- Job: the soft gripping face of a robotic hand's palm. Fingers press a bottle of up to 740 g against it with about 16 N.
- Datum: the palm's middle plane; X toward the wrist, Z toward the thumb.
- It lies on a rigid, crowned palm cover. At X = -7 the cover's face stands 16.7 mm high at the thumb's ball, 11 mm in the hollow and 15.2 mm on the little-finger side.
- The frame round it stands 1.3 mm above the cover at the balls. Its opening runs from X = -33.3 (slanting 5 degrees) to X = 44, and its edge is at height 4 mm.
- Four cover screws with 3.8 mm heads must stay reachable, at X, Z = (-26.5, 34.5), (38, 32.5), (36.5, -23) and (-23, -30.5).
- The thumb needs an opening from Z = 16 outward, from X = -3 to 6.5 there, from X = -5 to 19.3 at Z = 25, and from X = -12 to 13 at the palm's edge.
- Dry, indoors. 10 a year.

The pad must grip a bottle at low pressure, so it has to be soft and stand above the hard frame. I cast it in rubber directly on the palm cover, which serves as one side of the mould. The pad then follows the crowned face exactly and needs no separate gluing. The cover is printed in PA12 and has no undercut that would hold the pad, so its face is degreased and coated with the rubber maker's primer for nylon before the pour.

It is 2 mm thick on the balls, which leaves it 0.7 mm proud of the frame, so the object meets rubber first. Over the hollow it thickens to 3.7 mm, where the cover lies deeper, and the palm's outer face stays shallow.

The outline keeps 0.25 mm from the frame at both ends of the opening, so that cover and pad lift out together. Along the thumb and little-finger sides the pad's lower edge rests on the frame's edge, at height 4 mm, without a gap. Pins in the mould leave four 4.4 mm wells for the 3.8 mm screw heads. The thumb's opening is cut through to the edge with the outline of the opening in the cover.

The model, in build123d:

```python
"""Palm pad. Y runs toward the back of the hand, so a height above the palm's middle plane is a negative Y."""

import functools
import math
from build123d import *

GAP = 0.25
PALM = [
    (-57, -38, 43.5, 12, 10.5, 10.5, 13, 0, 0), (-46, -41, 47, 14, 12.3, 12.5, 15.5, 0, 0), (-34, -44.5, 49.5, 15.5, 13.5, 14, 17, 0, 0),
    (-21, -47, 50.3, 17, 14, 15.5, 18, 0, 0), (-7, -48, 50.3, 18, 14, 16.5, 18, 0, 0), (7, -46.5, 49.5, 19, 14, 17, 18, 0, 0),
    (20, -43, 48.3, 19.5, 14, 17, 18, 0, 0), (31, -39.5, 46.8, 19.5, 13.8, 17, 18, 0, 0), (39, -36.5, 45.5, 19.2, 13.4, 16.5, 18, 0, 0),
    (45, -34, 44, 18, 12.4, 15.3, 17.3, 0.02, 0.2), (49.5, -31, 41, 15.5, 10.3, 12.5, 15, 0.06, 0.5), (52.5, -28, 36.5, 11.5, 6.5, 8.5, 10.5, 0.1, 0.8),
    (54, -25, 30, 5, 2.5, 3.5, 4.5, 0.13, 1)]
PAD_PROUD, PAD_THICK, PAD_HOLLOW = 0.7, 2, 1.7  # the pad is thicker over the cover's hollow
PAD_FRONT, PAD_SLANT, PAD_REAR, PAD_SEAM = -33.3, 5, 44, -4
WINDOW = [(-13, 54), (-7.7, 38.5), (-5.2, 27), (-3, 16), (6.5, 16), (13, 18), (19.3, 25), (16.5, 37.5), (12, 54)]
WINDOW_R, WINDOW_DEPTH = 2, 1.5
COVER_SCREWS = [(-26.5, 34.5), (38, 32.5), (36.5, -23), (-23, -30.5)]
POST_TOP = -8
WELL_D = 4.4
WELL_FLOOR = 1.5


def level(y):
    """The sketch plane at that depth: X and Z of the hand, extruding toward the palm side."""
    return Plane.XZ.offset(-y)


def boss(a, b, d, mode=Mode.ADD, at=Location()):
    """A round boss from a to b."""
    way = Vector(b) - Vector(a)
    add(at * Solid.make_cylinder(d / 2, way.length, Plane(a, z_dir=way)), mode=mode)


def bore(a, b, d, lead=0.0, at=Location()):
    """A hole from a to b, with a lead-in chamfer at a."""
    boss(a, b, d, Mode.SUBTRACT, at)
    if lead:
        add(at * Solid.make_cone(d / 2 + lead, d / 2 - lead, 2 * lead, Plane(a, z_dir=Vector(b) - Vector(a))), mode=Mode.SUBTRACT)


def plan(points, y0, y1, radius=0.0, inset=0.0):
    """A prism over an outline in the palm's plane."""
    with BuildPart() as prism:
        with BuildSketch(level(y1)) as outline:
            Polygon(*points, align=None)
            if inset:
                offset(amount=-inset, kind=Kind.INTERSECTION)
            if radius:
                fillet(outline.vertices(), radius - inset)
        extrude(amount=y1 - y0, dir=(0, -1, 0))
    return prism.part


def palm_section(x, z0, z1, ball, hollow, outer, back, skew):
    """The palm's outline across X: two balls with a hollow between them in front, one arch behind."""
    front = [(-1, 0), (-0.935, 0.52 * outer), (-0.77, 0.88 * outer), (-0.52, outer), (-0.24, (outer + hollow) / 2), (0.02, hollow),
             (0.29, (ball + hollow) / 2), (0.57, ball), (0.79, 0.88 * ball), (0.94, 0.52 * ball), (1, 0)]
    rear = [(u, -back * v) for u, v in ((1, 0), (0.945, 0.48), (0.79, 0.8), (0.5, 0.96), (0, 1), (-0.5, 0.96), (-0.79, 0.8), (-0.945, 0.48), (-1, 0))]
    edges = []
    for points, steps, rise in ((front, (0, 8, 18, 30, 43, 56, 69, 83, 94, 104, 114), (-outer, ball)), (rear, (0, 9, 19, 33, 57, 81, 95, 105, 114), (back, -back))):
        spots = [Vector(x + skew * (z := (z0 + z1) / 2 + u * (z1 - z0) / 2), -v, z) for u, v in points]
        edges.append(Edge.make_spline(spots, [Vector(0, r / 17, 0) for r in rise], parameters=list(steps), scale=False))
    return Wire(edges)


@functools.cache
def palm_body(inset=0.0, dip=0.0):
    """The palm's outer form, set in by inset, and by dip more in the hollow."""
    sections = []
    for x, z0, z1, ball, hollow, outer, back, skew, heel in PALM[: -1 if inset > 0 else None]:
        less = inset * math.sqrt(1 - heel**2)
        sections.append(palm_section(x - inset * heel, z0 + less, z1 - less, ball - less, hollow - less - dip * (1 - heel), outer - less, back - less, skew))
    return Solid.make_loft(sections)


def pad_zone(inset=0.0):
    """All that lies in front of the frame's opening for the palm cover."""
    lean = 60 * math.tan(math.radians(PAD_SLANT))
    return plan([(PAD_FRONT + lean, -60), (PAD_REAR, -60), (PAD_REAR, 60), (PAD_FRONT - lean, 60)], -40, PAD_SEAM, inset=inset)


def window():
    return plan(WINDOW, -40, WINDOW_DEPTH, WINDOW_R)


def cover_form():
    """The palm cover's outer form, on which the pad is cast."""
    return palm_body(PAD_THICK - PAD_PROUD, PAD_HOLLOW)


def pad_form():
    """The pad with all that lies behind it."""
    with BuildPart() as form:
        add(palm_body(-PAD_PROUD))
        add(pad_zone(GAP), mode=Mode.INTERSECT)
        add(window(), mode=Mode.SUBTRACT)
        for x, z in COVER_SCREWS:
            bore((x, POST_TOP - WELL_FLOOR, z), (x, -30, z), WELL_D)
    return form.part


with BuildPart() as cushion:
    add(pad_form())
    add(cover_form(), mode=Mode.SUBTRACT)

result = cushion.part
```
